- Lid over the cable bay in a robot's wrist, which works above slurry and under falling sand.
- Datum: the joint face, on the wrist's tilt axis; x points forward.
- The bay's rim is a long oval round (0, 0) and (−320, 0): inner radii 88 and 89 mm, outer 102 and 106 mm.
- M6 threads at (82, ±47.5), (0, ±95), (−105, ±95.7), (−210, ±96.4), (−320, ±97), (−404, ±48.5).
- A 2 mm rubber gasket, to be squeezed to 1.7 mm.
- Plugs, their holder and the end of a motor stand up to 28 mm above the bay's rim, which is 26.3 mm above the lid's joint face.
- Outside, an M8 stud at (−141, −86), 16 mm deep, guides two 6 mm hoses; an M6 screw at (−262, 87), 11 mm deep, holds their clip.
- 1,000 a year.

The lid has to clear 26.3 mm of plugs, press a gasket evenly and carry a hose guide that gets tugged. Sheet metal would need welded nuts for the guide, and each could leak. I cast it in A356, in sand, with the rim up.

It is 36 mm high, with a ceiling at 29 mm, so 2.7 mm stays free over the plugs' holder and the motor and 7 mm of metal above. The sides slope by 3°, which frees the casting from the sand and sheds slurry.

The rim is broad and faced flat for the gasket. Twelve screws sit in cast notches that leave 12 mm under their heads, so short screws do and the heads lie below the top.

For the stud and the clip, bosses reach 26 mm down from the outer face. Their threads end inside the metal, so no hole leads into the bay.

The part in FreeCAD (millimetres):

```python
"""Cable cover."""

import math
import FreeCAD as App
import Part
from FreeCAD import Vector

STOCK = 3  # on cast faces that are machined
DRAFT = 1.5
DRILL_POINT = 0.3  # height of the 118 degree point, in diameters
PITCH = {3: 0.5, 4: 0.7, 5: 0.8, 6: 1, 8: 1.25, 10: 1.5, 12: 1.75, 16: 2, 20: 2.5, 24: 3}
CLEARANCE = {3: 3.4, 4: 4.5, 5: 5.5, 6: 6.6, 8: 9, 10: 11, 12: 13.5, 16: 17.5, 20: 22, 24: 25}
COUNTERBORE = {6: 11, 8: 15, 10: 17.5, 12: 20, 16: 26}


def polar(radius, angle):
    return radius * math.cos(math.radians(angle)), radius * math.sin(math.radians(angle))


def both_sides(half):
    """The upper half of an outline, mirrored about x."""
    return [*half, *[(x, -y) for x, y in reversed(half)]]


def hull(x0, r0, x1, r1, z):
    """Two circles on the x axis and their tangents."""
    lean = math.asin((r0 - r1) / (x1 - x0))
    s, c = math.sin(lean), math.cos(lean)
    a, b = Vector(x1 + r1 * s, r1 * c, z), Vector(x0 + r0 * s, r0 * c, z)
    d, e = Vector(b.x, -b.y, z), Vector(a.x, -a.y, z)
    return Part.Wire([
        Part.LineSegment(a, b).toShape(),
        Part.Arc(b, Vector(x0 - r0, 0, z), d).toShape(),
        Part.LineSegment(d, e).toShape(),
        Part.Arc(e, Vector(x1 + r1, 0, z), a).toShape(),
    ])


def pad(x0, r0, x1, r1, z, height, edge, draft):
    """A hull extruded with draft; its far edge is rounded."""
    inset = height * math.tan(math.radians(draft))
    top = z + height
    body = Part.makeLoft([hull(x0, r0, x1, r1, z), hull(x0, r0 - inset, x1, r1 - inset, top)], True, True)
    return body.makeFillet(edge, [e for e in body.Edges if e.CenterOfMass.z > top - 0.01])


def boss(x, y, z, d, height, edge=3, slope=0.12):
    """A drafted round boss that hangs down to z."""
    body = Part.makeCone(d / 2, d / 2 + slope * height, height, Vector(x, y, z))
    return body.makeFillet(edge, [e for e in body.Edges if e.CenterOfMass.z < z + 0.01])


def tapped(place, d, engaged):
    """A drilled and tapped hole, down from the place."""
    pitch = PITCH[d]
    length = math.ceil(engaged + 2 * pitch)
    depth = math.ceil(length + 2 * pitch)
    drill = round(d - pitch + 0.001, 1)
    point = DRILL_POINT * drill
    core = Part.makeCylinder(drill / 2, depth + 2, place - Vector(0, 0, depth))
    tip = Part.makeCone(0, drill / 2, point, place - Vector(0, 0, depth + point))
    thread = Part.makeCylinder(d / 2, length + 2, place - Vector(0, 0, length))
    return core.fuse(tip).fuse(thread)


def cleared(x, y, z, screw, depth, sunk):
    """A clearance hole with a counterbore, down from z."""
    hole = Part.makeCylinder(CLEARANCE[screw] / 2, depth + 1, Vector(x, y, z - depth - 1))
    return hole.fuse(Part.makeCylinder(COUNTERBORE[screw] / 2, sunk + 2, Vector(x, y, z - sunk)))


SPOT_DEPTH = 2


def notch_outline(width, inset, z):
    """A slot along x, with rounded corners at its closed end."""
    radius = width / 2 - inset
    x0, x1, y1 = -width / 2 - 1 + inset, 60, width / 2 + 1 - inset
    xc, yc = x0 + radius, y1 - radius
    k = radius * math.sqrt(0.5)
    return Part.Wire([
        Part.LineSegment(Vector(x1, -y1, z), Vector(x1, y1, z)).toShape(),
        Part.LineSegment(Vector(x1, y1, z), Vector(xc, y1, z)).toShape(),
        Part.Arc(Vector(xc, y1, z), Vector(xc - k, yc + k, z), Vector(x0, yc, z)).toShape(),
        Part.LineSegment(Vector(x0, yc, z), Vector(x0, -yc, z)).toShape(),
        Part.Arc(Vector(x0, -yc, z), Vector(xc - k, -yc - k, z), Vector(xc, -y1, z)).toShape(),
        Part.LineSegment(Vector(xc, -y1, z), Vector(x1, -y1, z)).toShape(),
    ])


def notches(points, x0, x1, floor, width):
    """Cast pockets for the screw heads, open to the rim of a cover whose ends are centred on x0 and x1."""
    inset = 40 * math.tan(math.radians(DRAFT))
    pocket = Part.makeLoft([notch_outline(width, inset, 0), notch_outline(width, 0, 40)], True, True)
    pockets = []
    for x, y in points:
        angle = math.degrees(math.atan2(y, x - min(max(x, x0), x1)))
        pockets.append(pocket.rotated(Vector(0, 0, 0), Vector(0, 0, 1), angle).translated(Vector(x, y, floor)))
    return pockets


BAY_X = -320
BAY_SCREWS = both_sides([polar(95, 30), (0, 95), (-105, 95.7), (-210, 96.4), (BAY_X, 97), (BAY_X - 84, 48.5)])
CABLE_COVER_H, CABLE_COVER_GRIP = 36, 12
GUIDE_SEAT = Vector(-141, -86, CABLE_COVER_H)
GUIDE_ENGAGED = 16
COVER_CLIP = Vector(-262, 87, CABLE_COVER_H)


def cable_cover_skin():
    cover = pad(BAY_X, 106, 0, 102, -STOCK, CABLE_COVER_H + STOCK, edge=8, draft=3)
    cover = cover.cut(pad(BAY_X, 86, 0, 82, -STOCK - 1, CABLE_COVER_H - 3, edge=6, draft=3))
    for place in (GUIDE_SEAT, COVER_CLIP):
        cover = cover.fuse(boss(place.x, place.y, place.z - 26, 14, 21, 2, 0.04))
    cover = cover.removeSplitter()
    return cover.cut(notches(BAY_SCREWS, BAY_X, 0, CABLE_COVER_GRIP + SPOT_DEPTH, 14))


body = cable_cover_skin()

# joint face
body = body.cut(Part.makeBox(600, 300, STOCK + 1, Vector(-460, -150, -STOCK - 1)))

# screws, guide stem and clip screw
seat = CABLE_COVER_GRIP + SPOT_DEPTH
holes = [cleared(x, y, seat, 6, seat, SPOT_DEPTH) for x, y in BAY_SCREWS]
holes += [tapped(GUIDE_SEAT, 8, GUIDE_ENGAGED), tapped(COVER_CLIP, 6, 11)]

result = body.cut(holes)
Part.show(result)
```
